Seal the screw lid of a 20 litre crop-spray tank, which tips and sloshes in flight and is opened at every refill. The seal lives in a flat recess 115 mm across in the lid and must stay there when the lid is off. It closes on a flat plastic lip that runs from 109 to 118 mm in diameter. The drawing shows the tight lid with the two faces 1.7 mm apart, but nothing except the ring stops it there. Solvents, oils and fertiliser solutions all reach it. The maker needs 3,000 a year.

Oil- and solvent-based sprays swell EPDM, so the ring is FKM. It is flat, so a steel-rule die cuts it from sheet and no mould is needed.

Sheet 2 mm thick, closed to 1.7 mm, is squeezed by 15%. That seals a flat lip, but no hand will turn the lid so far. At 70 Shore A (5.5 MPa) the squeeze takes 0.83 MPa on a band of 1,060 mm², or 870 N. Friction of about 0.25 at the ring and again in the thread, both nearly 60 mm from the axis, makes that 25 N m. A hand gives about 10 N m, which closes the sheet by 0.12 mm, or 6%, and leaves the faces 1.9 mm apart. The ring then still presses on the lip with 0.33 MPa, far above the few kPa of sloshing liquid, so the lid is tightened by hand and not forced down to 1.7 mm.

The outside is 116 mm, 1 mm over the recess, so that the ring grips the open lid. An outside only 0.3 mm over is too little to hold every ring: a steel-rule die cuts rubber to about ±0.5 mm, so some rings would measure 114.8 mm and drop out. At 116 mm even the smallest ring is 0.5 mm over the recess. The inside is cut at 106 mm and closes to about 105 mm when the ring is pressed in. That covers the lip from its inner edge at 109 mm outward, a sealing band about 3 mm wide, and leaves 2 mm over the opening in case the lid sits off centre.

The part in build123d (millimetres):

```python
"""Cap gasket."""

from build123d import *

NECK_BORE = 100
GASKET_T = 1.7
GASKET_SQUEEZE = 0.3
Z = Vector(0, 0, 1)
ADD = Mode.ADD
CUT = Mode.SUBTRACT


def disc(d, x=0, y=0):
    with BuildSketch() as sketch:
        with Locations((x, y)):
            Circle(d / 2)
    return sketch.face()


def merged(*faces, less=()):
    with BuildSketch() as sketch:
        for face in faces:
            add(face)
        for face in less:
            add(face, mode=CUT)
    return sketch.face()


def prism(face, start, end, draft=0, on=Plane.XY):
    """The face drawn from start to end along the plane's normal, narrowing by draft."""
    way = Z * abs(end - start)
    solid = Solid.extrude_taper(face, way, draft) if draft else Solid.extrude(face, way)
    return (solid if end > start else solid.mirror(Plane.XY)).moved(on.offset(start).location)


def pad(faces, start, end, draft=0, on=Plane.XY, mode=ADD):
    add([prism(f, start, end, draft, on) for f in (faces if isinstance(faces, list) else [faces])], mode=mode)


GASKET_SEAT = 115


def gasket_blank():
    return merged(disc(GASKET_SEAT + 1), less=[disc(NECK_BORE + 6)])  # grips the recess even when the die cuts 0.5 small


with BuildPart() as gasket:
    pad(gasket_blank(), 0, GASKET_T + GASKET_SQUEEZE)

result = gasket.part
```
